Holds motor, gears and a lifting cam in a toy robot's body. Datum: spin axis at the floor; (x, height), y to the back.

- 2 mm steel gear axles at (0, 118.3), (-8.8, 106.2), (-13, 91.8), (5.1, 87.1); gears lie at y = -6.2 and forward.
- Journals: crank 5.2 mm at (-8.8, 77.3), cam 5.2 mm at (0, 98.4), spin pinion 2.8 mm at (0, 65.2).
- Cam: 4 mm thick, centred on y = 0, 20.6 mm largest radius. It pushes a 7 mm follower down the spin axis; an 8 mm crown-wheel hub turns below. The wheel's toothed disc, 18.4 mm across at heights 58.8 to 61.9, reaches forward under the spin pinion.
- Motor: 20 x 15 x 25 mm, shaft down, face at height 134, axis at y = -6.85.
- Covers close it at y = -14.4 and y = 0. The rear cover's floor, where its screw bosses land, is at y = 4.6.
- Body bosses end at y = -6: (±29.6, 104), (±15.5, 58.5), (±16.6, 134).
- Two leads to each hand, each 0.9 mm across, need a grip near the upper bosses.
- 110 N may reach the cam, shared by two bearings.
- 100,000 a year.

Gears lie in front and the cam behind, so a single deck, 1.4 mm thick, serves both. Walls rise from it to the front round the gears and motor, and to the back round half of the cam. The mould parts in the deck and opens front to back.

The rear wall stops at y = 0, the middle of cam and spin axis. Follower and crown-wheel hub therefore lie in half bores and drop in from behind.

ABS is stiff and cheap, and greased journals run in it directly with 0.15 mm of play. Round crank and cam the deck is thickened to 2.1 mm, of which 1.8 mm bears beyond the hole's chamfer. The cam's share of 55 N is then 5.9 MPa. Gear axles press 2.5 mm deep into blind 1.97 mm holes.

Two ribs cradle the motor's end bosses. Six ears sit on the body's bosses, and the upper two carry a pair of pins, 1.6 mm apart, that squeeze the hand leads.

CAD program (FreeCAD, mm):

```python
"""Gearbox case. A deck with the gear chamber and the motor's cradle in front, and half of the cam chamber behind."""

import math
import FreeCAD as App
import Part
from FreeCAD import Vector

FRONT, REAR = -1, 1  # the two sides of the seam, which is the plane y = 0
DRAFT, PIN_DRAFT = 1.0, 0.7
LEAD = 0.4  # the chamfer that leads a pin, journal or spigot into its hole
LIFT = 17
PILOT = 1.8
CLEAR = 2.6
BOSS_D = 5
SPIGOT = 0.9  # how far a boss enters its mate
TEETH = {"motor": (10, 36), "clutch": (11, 49), "third": (15, 45), "crank": (10, 30), "lift": (17, 51), "cam": (9, 24), "spin": (10, 20)}
MODULE = {stage: 0.75 if stage in ("crank", "cam", "spin") else 0.5 for stage in TEETH}  # the coarse teeth bear what the clutches let through
SHIFT = 0.3
PINION = 0
CROWN_TOOTH = {"motor": (1.1, (8.8, 0.55, 0.37, 0.22), (10, 0.7, 0.47, 0.15)),
               "spin": (1.54, (7.2, 0.78, 0.49, 0.34), (8.1, 1, 0.7, 0.3), (9.1, 1.17, 0.75, 0.17))}
CASE_T = 1.4
DECK_Y, GEAR_LID_Y, CAM_LID_Y = (-6, -4.6), -14.4, 4.6
AXLE_D = 2
AXLE_Y = -3.5
JOURNAL = 5.2
SPIN_JOURNAL = 2.8
RUNNING = 0.15
PAD_H = 0.7
SPIN_PINION_Z, CRANK_ANGLE, THIRD_ANGLE, LIFT_ANGLE, CLUTCH_ANGLE = 65.2, 126, 106, 35, 74
MOTOR_Y, MOTOR_Z = -6.85, 134  # its axis; its face
CAM_BASE = 3.6
CAM_T = 4
FOLLOWER_D = 7
CROWN_HUB = (57.3, 62)
GEAR_ROOM = ((-7, 57.4, 3), (10.5, 57.4, 3), (12.5, 70.5, 6), (21, 79, 8), (21, 113, 6), (13.2, 124, 4), (11.5, 130, 2), (11.5, 169, 2.5),
             (-11.5, 169, 2.5), (-11.5, 130, 2), (-21.5, 125.5, 4), (-26.1, 112, 12), (-26.4, 89, 14), (-20.4, 68, 12))
CAM_ROOM = ((11.2, 57.4, 2), (11.2, 69.5, 3), (26.8, 73.5, 3), (26.8, 121.3, 5))
GEAR_LID_SCREWS = ((14, 108), (7.6, 68.6), (-17.6, 122.4), (13.6, 148))
CAM_LID_SCREWS = ((11, 75.5), (17.3, 115.7), (-17.3, 115.7))
LID_SPIGOT = 3.8
MOUNTS = ((29.6, 104), (15.5, 58.5), (16.6, 134))
LAMP_CLIP, CLIP_PIN, CLIP_GAP = (22.5, 134), 1.8, 1.6  # a fork on each upper mounting ear; its two pins squeeze a pair of leads


def tan(degrees):
    return math.tan(math.radians(degrees))


def polar(centre, radius, degrees):
    return centre[0] + radius * math.cos(math.radians(degrees)), centre[1] + radius * math.sin(math.radians(degrees))


def at(spot, y):
    return Vector(spot[0], y, spot[1])


def pair(*spots):
    """Spots on the robot's left, and their twins on its right."""
    return [(side * s[0], *s[1:]) for s in spots for side in (1, -1)]


def symmetric(*half):
    """A whole outline from its +x half, listed from the bottom up."""
    return (*half, *((-p[0], *p[1:]) for p in half[::-1] if p[0]))


def oblong(x0, z0, x1, z1, r=0):
    return (x0, z0, r), (x1, z0, r), (x1, z1, r), (x0, z1, r)


def opposite(outline):
    return tuple((-p[0], *p[1:]) for p in outline)


def path(outline, grow=0.0):
    """Lines (two points) and arcs (three) round an outline of corners (x, z, radius), grown outward."""
    points = [Vector(p[0], p[1], 0) for p in outline]
    hand = math.copysign(1, sum(a.cross(b).z for a, b in zip(points, points[1:] + points[:1])))
    corners = []
    for k, p in enumerate(points):
        u, v = (p - points[k - 1]).normalize(), (points[(k + 1) % len(points)] - p).normalize()
        turn = math.atan2(u.cross(v).z, u.dot(v))
        out = Vector(u.y + v.y, -u.x - v.x, 0).normalize() * hand
        p, r = p + out * (grow / math.cos(turn / 2)), outline[k][2] if len(outline[k]) > 2 else 0
        if r:
            r = max(r + grow * math.copysign(1, turn * hand), 0.15)
            leg = r * math.tan(abs(turn) / 2)
            corners.append([p - u * leg, p + (v - u).normalize() * (r / math.cos(turn / 2) - r), p + v * leg])
        else:
            corners.append([p])
    runs = []
    for corner, following in zip(corners, corners[1:] + corners[:1]):
        runs += [corner] * (len(corner) > 1) + [[corner[-1], following[0]]]
    return [[(p.x, p.y) for p in run] for run in runs]


def contour(outline, y, grow=0.0):
    return Part.Wire([(Part.LineSegment if len(run) == 2 else Part.Arc)(*(at(p, y) for p in run)).toShape() for run in path(outline, grow)])


def prism(outline, y0, y1, grow=0.0, draft=DRAFT):
    """An outline in the x-z plane drawn out from y0 to y1; it narrows on the way by the draft."""
    if not draft:
        return Part.Face(contour(outline, y0, grow)).extrude(Vector(0, y1 - y0, 0))
    return Part.makeLoft([contour(outline, y0, grow), contour(outline, y1, grow - abs(y1 - y0) * tan(draft))], True, True)


def post(spot, d, y0, y1, draft=PIN_DRAFT):
    """A round post or core pin along y, d across at y0; it narrows toward y1 by the draft."""
    base, way, length = at(spot, y0), Vector(0, math.copysign(1, y1 - y0), 0), abs(y1 - y0)
    if draft:
        shape = Part.makeCone(d / 2, d / 2 - length * tan(draft), length, base, way)
    else:
        shape = Part.makeCylinder(d / 2, length, base, way)
    if y1 < y0:
        shape.rotate(base, Vector(0, 1, 0), 90)  # the seam edge of the boss beside the motor lies within the wall
    return shape


def nosed(spot, d, y0, y1, draft=PIN_DRAFT, lead=LEAD):
    """A post whose tip at y1 is chamfered."""
    shank = post(spot, d, y0, y1, draft)
    return shank.makeChamfer(lead, [min(shank.Edges, key=lambda rim: abs(rim.CenterOfMass.y - y1))])


def funnel(spot, d, y, way, lead=LEAD):
    """The cutter for the chamfer at the mouth y of a hole, d across, that runs on toward way."""
    return post(spot, d + 2 * lead, y, y + way * (lead + 0.1), 45)


def block(x0, x1, y0, y1, z0, z1):
    return Part.makeBox(abs(x1 - x0), abs(y1 - y0), abs(z1 - z0), Vector(min(x0, x1), min(y0, y1), min(z0, z1)))


def upright(d, z0, z1, x=0.0, y=0.0):
    return Part.makeCylinder(d / 2, z1 - z0, Vector(x, y, z0))


def pilot(spot, y0, y1, d=PILOT):
    """The cored hole of a thread-forming screw, from its mouth at y0."""
    return post(spot, d + 0.1, y0, y1, 0.6)


def centres(stage):
    return MODULE[stage] * sum(TEETH[stage]) / 2


def gear_r(stage, member, modules):
    """A gear's radius so many modules out from its shifted pitch circle."""
    return MODULE[stage] * (TEETH[stage][member] / 2 + (SHIFT, -SHIFT)[member] + modules)


SPIN_PINION = (0, SPIN_PINION_Z)
CRANK = polar(SPIN_PINION, centres("crank"), CRANK_ANGLE)
THIRD = polar(CRANK, centres("third"), THIRD_ANGLE) if False else polar(CRANK, centres("crank"), THIRD_ANGLE)
CLUTCH = polar(THIRD, centres("third"), CLUTCH_ANGLE)
FIRST = (0, CLUTCH[1] + math.sqrt(centres("clutch") ** 2 - CLUTCH[0] ** 2))
LIFT_GEAR = polar(CRANK, centres("lift"), LIFT_ANGLE)
CAM = (0, LIFT_GEAR[1] + math.sqrt(centres("cam") ** 2 - LIFT_GEAR[0] ** 2))
FOLLOWER_TOP = CAM[1] - CAM_BASE
AXLES = ((FIRST, 16), (CLUTCH, 20), (THIRD, 16), (LIFT_GEAR, 16))  # with their lengths


def crown_root(stage):
    """From a pinion's axis to the roots of the crown wheel that it drives."""
    return gear_r(stage, PINION, 1.2)


def crown_r(stage):
    return CROWN_TOOTH[stage][-1][0] + 0.1


DECK_PAD = DECK_Y[1] + PAD_H
CROWN_Z, CROWN_R, CROWN_T, CROWN_JOURNAL = SPIN_PINION_Z - crown_root("spin"), crown_r("spin"), 1.5, 8
MOTOR_W, MOTOR_T, MOTOR_L, MOTOR_TAG = 20, 15, 25, (5.5, MOTOR_Y - 5)  # 130 motor


def motor_pocket(grow, y0, y1):
    return prism(oblong(-MOTOR_W / 2 - 0.1, MOTOR_Z - 10.3, MOTOR_W / 2 + 0.1, MOTOR_Z + MOTOR_L + 2.6, 0.5), y0, y1, grow, 0.5)


def shaft_way():
    """The bores along the spin axis: the crown wheel's journal and room, and the follower's guide."""
    return [upright(CROWN_JOURNAL + 0.25, 50, CROWN_Z), upright(2 * CROWN_R + 1, CROWN_Z - CROWN_T - 0.05, CROWN_HUB[1] + 0.3),
            upright(FOLLOWER_D + 0.3, CROWN_Z, FOLLOWER_TOP - 1)]


def cam_chamber(y):
    """The room behind the deck from the seam to y, with the follower's guide and the floor of the crown wheel standing in it."""
    side = int(math.copysign(1, y))
    room = prism(symmetric(*CAM_ROOM), -side * 0.5, y, -CASE_T, 0.5)
    floor = prism(oblong(-12, 50, 12, CROWN_Z - CROWN_T - 0.1), 1.5 * y, -side, 0.05, PIN_DRAFT)
    guide = prism(oblong(-4.9, CROWN_HUB[1] + 5.5, 4.9, FOLLOWER_TOP - 2), 2 * y, -side, 0.1, 0.5)
    guide = guide.cut(post(CAM, 2 * (CAM_BASE + LIFT) + 1, -CAM_T / 2 - 0.4, CAM_T / 2 + 0.4, 0))
    return room.cut(floor).cut(guide)


back = MOTOR_Y + MOTOR_T / 2 + 0.05
case = prism(GEAR_ROOM, DECK_Y[1], GEAR_LID_Y, 0.1, 0.5)
case = case.fuse([prism(symmetric(*CAM_ROOM), DECK_Y[0], 0, 0.05, 0.5), motor_pocket(CASE_T, DECK_Y[0], back + CASE_T)])
case = case.fuse([prism(oblong(s[0] - 3.2 * math.copysign(1, s[0]) * 2.4, s[1] - 3.2, s[0] + math.copysign(3.2, s[0]), s[1] + 3.2, 3), *DECK_Y, draft=0)
                  for s in pair(*MOUNTS)])
x, z = LAMP_CLIP  # a fork grips each hand's two leads
lug = oblong(MOUNTS[2][0], z - 1.8, x + 3, z + 1.8, 1.5)
case = case.fuse([prism(outline, *DECK_Y, draft=0) for outline in (lug, opposite(lug))])
case = case.fuse([nosed(s, CLIP_PIN, DECK_Y[1], DECK_Y[1] + 3, 0) for way in (1, -1) for s in pair((x + way * (CLIP_GAP + CLIP_PIN) / 2, z))])
case = case.cut([prism(GEAR_ROOM, GEAR_LID_Y - 0.1, DECK_Y[0], -CASE_T + 0.1, 0.5), cam_chamber(DECK_Y[1])])
case = case.cut(motor_pocket(0.13, GEAR_LID_Y - 0.1, back))
for z, d in ((MOTOR_Z - 1.45, 6.3), (MOTOR_Z + MOTOR_L + 0.25, 10.2)):  # cradle ribs for the motor's two bosses
    rib = prism(oblong(-10.6, z, 10.6, z + 1.2), back + 0.5, MOTOR_Y - 1.5, 0.05, 0.5)
    case = case.fuse(rib.cut([upright(d, z - 1, z + 2, 0, MOTOR_Y), block(-d / 2, d / 2, MOTOR_Y, -20, z - 1, z + 2)]))
case = case.fuse([post(s, BOSS_D + 0.15, DECK_Y[1], GEAR_LID_Y) for s in GEAR_LID_SCREWS]
                 + [post(s, BOSS_D + 0.15, DECK_Y[0], CAM_LID_Y) for s in CAM_LID_SCREWS])
case = case.fuse([nosed(s, LID_SPIGOT, GEAR_LID_Y + 1, GEAR_LID_Y - SPIGOT, 0, 0.3) for s in GEAR_LID_SCREWS[1:3]]
                 + [nosed(s, LID_SPIGOT, CAM_LID_Y - 1, CAM_LID_Y + SPIGOT, 0, 0.3) for s in CAM_LID_SCREWS[::2]])
case = case.fuse([post(s, 4.2, DECK_Y[0], AXLE_Y + 1, 0) for s, _ in AXLES] + [post(s, 8.4, DECK_Y[0], DECK_PAD, 0) for s in (CRANK, CAM)])
case = case.cut([prism(oblong(x - 1.2, 166, x + 1.2, 171), GEAR_LID_Y - 0.1, MOTOR_TAG[1] + 1.2)
                 for x, _ in pair(MOTOR_TAG)])  # the motor's leads come out here
case = case.cut(shaft_way())
for s, _ in AXLES:
    case = case.cut([post(s, AXLE_D - 0.03, -7, AXLE_Y, 0), funnel(s, AXLE_D - 0.03, DECK_Y[0], REAR, 0.3)])
for s, d, mouth, way in ((CRANK, JOURNAL, DECK_Y[0], REAR), (CAM, JOURNAL, DECK_PAD, FRONT), (SPIN_PINION, SPIN_JOURNAL, DECK_Y[0], REAR)):
    case = case.cut([post(s, d + RUNNING, -7, DECK_PAD, 0), funnel(s, d + RUNNING, mouth, way, 0.3)])
case = case.cut([pilot(s, GEAR_LID_Y - SPIGOT, DECK_Y[0]) for s in GEAR_LID_SCREWS] + [pilot(s, CAM_LID_Y + SPIGOT, DECK_Y[1]) for s in CAM_LID_SCREWS]
                + [post(s, CLEAR, -7, -4, 0) for s in pair(*MOUNTS)])

result = case.removeSplitter()
Part.show(result)
```
